A kiosk's head is serviced from behind, through an opening closed by a flush cover. The cover needs a seat behind that opening.

Datum: the middle of the head's underside, x across, y up.

- The rear wall is 1.52 mm steel. Its opening has corners at (±101.9, 18), (±140.3, 174.3) and (±71.7, 254). Behind the wall, at least 13 mm is free round the opening.
- The cover is 1.52 mm thick, weighs 0.65 kg and takes M3 screws at (±94, 28), (±129.4, 171.7) and (±67.2, 244).
- Unscrewed, it must hang by two hooks on its inside at x = ±100. Their throats come to rest at y = 150, and their lips reach 7 mm lower.
- A camera unit 102 mm wide and 92 mm high must pass through, as must a hand.
- The screws go in from outside, with nobody holding a nut.
- Indoor use, painted with the head; 1,000 a year.

A flat frame welded behind the wall lets a cover of the wall's own thickness lie flush. It is laser-cut from 1.52 mm DC01, to weld and paint with the head.

The frame is 30 mm wide. Its outer 13 mm lie behind the wall and take the spot welds; the inner 17 mm carry the cover. The screws fall 10 mm inside the opening's edge, which leaves 7 mm of frame beyond their centres. That is enough for M3 clinch nuts in 4.2 mm holes, so the technician needs only one key.

The free opening is still 202 mm high and up to 243 mm wide.

Two lugs, 36 × 16 mm, stand in from the sides with their upper edges at y = 150. Each spans from x = 89 to 125, so the hook at 100 lands on it with 11 mm to spare toward the middle. A hook carries only 3.2 N. Between the lugs 178 mm stay free, so the camera unit passes.

CAD program (CadQuery, mm):

```python
"""Head ledge."""

import cadquery as cq

SHEET = 1.52  # 16 gauge steel
CORNER_R = 10 + SHEET  # outside radius of the shells' corners
CLINCH_NUT = {3: (4.2, 6.3, 1.5), 4: (5.4, 7.9, 2)}  # hole, body diameter, body height
HEAD_H = 272
HEAD_CORNERS = [(116, 0, 22), (160, 179, CORNER_R), (80, HEAD_H, CORNER_R)]
COVER_SCREW_INSET = 27
COVER_LEDGE_INSET = 35
COVER_HOOK_X, COVER_HOOK_Y = 100, 150  # unscrewed, the cover hangs by these
COVER_HOOK_W = 14
COVER_LUG = (36, 16)


def pair(x, y=0):
    return [(-x, y), (x, y)]


def inset_corners(corners, inset):
    """All corners of a symmetric outline, moved in by inset, with their radii."""
    whole = corners + [(-x, y, r) for x, y, r in corners[::-1] if x]
    moved = []
    for before, (x, y, r), after in zip(whole[-1:] + whole, whole, whole[1:] + whole[:1]):
        a = cq.Vector(before[1] - y, x - before[0]).normalized()
        b = cq.Vector(y - after[1], after[0] - x).normalized()
        shift = (a + b) * (inset / (1 + a.dot(b)))
        moved.append((x + shift.x, y + shift.y, max(r - inset, min(r, 3))))
    return moved


def figure(corners, inset=0):
    """A sheet with a symmetric outline and rounded corners."""
    moved = inset_corners(corners, inset)
    sheet = cq.Workplane("XY").polyline([c[:2] for c in moved]).close().extrude(-SHEET)
    for x, y, r in moved:
        corner = cq.selectors.NearestToPointSelector((x, y, -SHEET / 2))
        sheet = sheet.edges("|Z").edges(corner).fillet(r)
    return sheet


COVER_SCREWS = [(x, y) for x, y, _ in inset_corners(HEAD_CORNERS, COVER_SCREW_INSET + 1)]

lugs = (
    cq.Workplane("XY")
    .pushPoints(pair(COVER_HOOK_X + COVER_HOOK_W / 2, COVER_HOOK_Y - COVER_LUG[1] / 2))
    .rect(*COVER_LUG)
    .extrude(-SHEET)
    .edges("|Z")
    .fillet(1)
)

ledge = (
    figure(HEAD_CORNERS, 5)
    .cut(figure(HEAD_CORNERS, COVER_LEDGE_INSET))
    .union(lugs)
    .pushPoints(COVER_SCREWS)
    .hole(CLINCH_NUT[3][0])
)

result = ledge
```
